A tablet stand on a clinic cart folds about a hinge, and this piece fixes the hinge to the deck. The deck is 3 mm sheet; two M3 x 8 screws come up through it, 40 mm apart. Midway between them and 26 mm above the deck lies the hinge axis, square to the line of the screws: an M4 screw that squeezes a fork whose gap is 16.6 mm, with a 0.3 mm shim, 8 mm across, in each side. The fork's legs reach 6 mm below the axis. Someone tapping the screen may push with 30 N, 230 mm above the deck. The deck is wiped wet. 200 a year.

Friction in the hinge needs a lug of exact width, and the deck needs a broad base. I mill both from one block of 6061 aluminium, which saves a joint, and paint it, but for the lug's two sides and the threads: paint there would make the lug too wide for the fork.

The lug is 16 mm wide, the fork's 16.6 less the two shims. It is 14 mm thick and rises to 33 mm, 7 mm above the axis, with a 5.5 mm cross hole for an M5 hinge screw. The base is a disc of 56 mm diameter and 5 mm thick. An 8 mm screw through a 3 mm deck leaves just 5 mm, so the M3 threads use the disc's whole thickness. Their holes are open at the top, and water from wiping could follow them into the cart, so I bed the disc in sealant, which keeps water from creeping under its rim, and set the screws in thread-locker, which fills the threads. The fork's legs stay 15 mm above it.

A push of 30 N at 230 mm gives 6.9 N m. The far screw, 48 mm from the disc's edge, then pulls 144 N, and the lug's root sees 6,900 / 523 = 13 MPa.

Against that push the hinge must hold 30 x 204 = 6.1 N m. The brief's M4 screw, of class 8.8 and drawn up to 4 kN, would give only 2 x 0.15 x 4,000 x 3.1 = 3.7 N m on its two shims (friction 0.15, mean radius 3.1 mm), and the stand would fold back at 18 N. So I drill the lug for an M5 x 45 screw, which at 6.6 kN on 10 mm shims holds 2 x 0.15 x 6,600 x 3.9 = 7.7 N m. Of the fork's designer I ask that screw and those shims, still 0.3 mm thick, with 5.5 mm cross holes in the fork's legs, and the legs 10 mm thick instead of 8. The screw needs a full-height lock nut, as a thin one of class 04 bears only 5.4 kN, and a 10 mm washer under it: the bare nut would press on the leg with some 490 MPa, sink into aluminium and slacken the hinge.

CAD program (build123d, mm):

```python
"""Stand foot."""

from build123d import *

STAND_R = 28
STAND_T = 5
STAND_PIVOT = 26
STAND_W = 34
LUG_W = 16
LUG_R = 7
UP = (Align.CENTER, Align.CENTER, Align.MIN)
DOWN = (Align.CENTER, Align.CENTER, Align.MAX)
CLEAR = {2: 2.4, 2.5: 2.9, 3: 3.4, 4: 4.5, 5: 5.5, 6: 6.6, 8: 9, 12: 13}  # clearance holes
FLIP = Rot(X=180)


def drill(places, d, depth):
    """Holes of one size, each running down its place's z."""
    with Locations(*places):
        Cylinder(d / 2, depth, align=DOWN, mode=Mode.SUBTRACT)


def on_level(z, spots, below=False):
    return [Pos(x, y, z) * (FLIP if below else Pos()) for x, y in spots]


STAND_SCREWS = [(x, 0) for x in (-20, 20)]
ACROSS = Pos(Y=STAND_W / 2) * Rot(X=-90)  # the head of a hinge screw of the stand

with BuildPart() as piece:
    Cylinder(STAND_R, STAND_T, align=UP)
    Box(2 * LUG_R, LUG_W, STAND_PIVOT + LUG_R, align=UP)
    drill([Pos(Z=STAND_PIVOT) * ACROSS], CLEAR[5], STAND_W)  # an M4 hinge screw would slip
    drill(on_level(STAND_T, STAND_SCREWS), 3, STAND_T)  # M3, open at the top: thread-locker seals them

result = piece.part
```
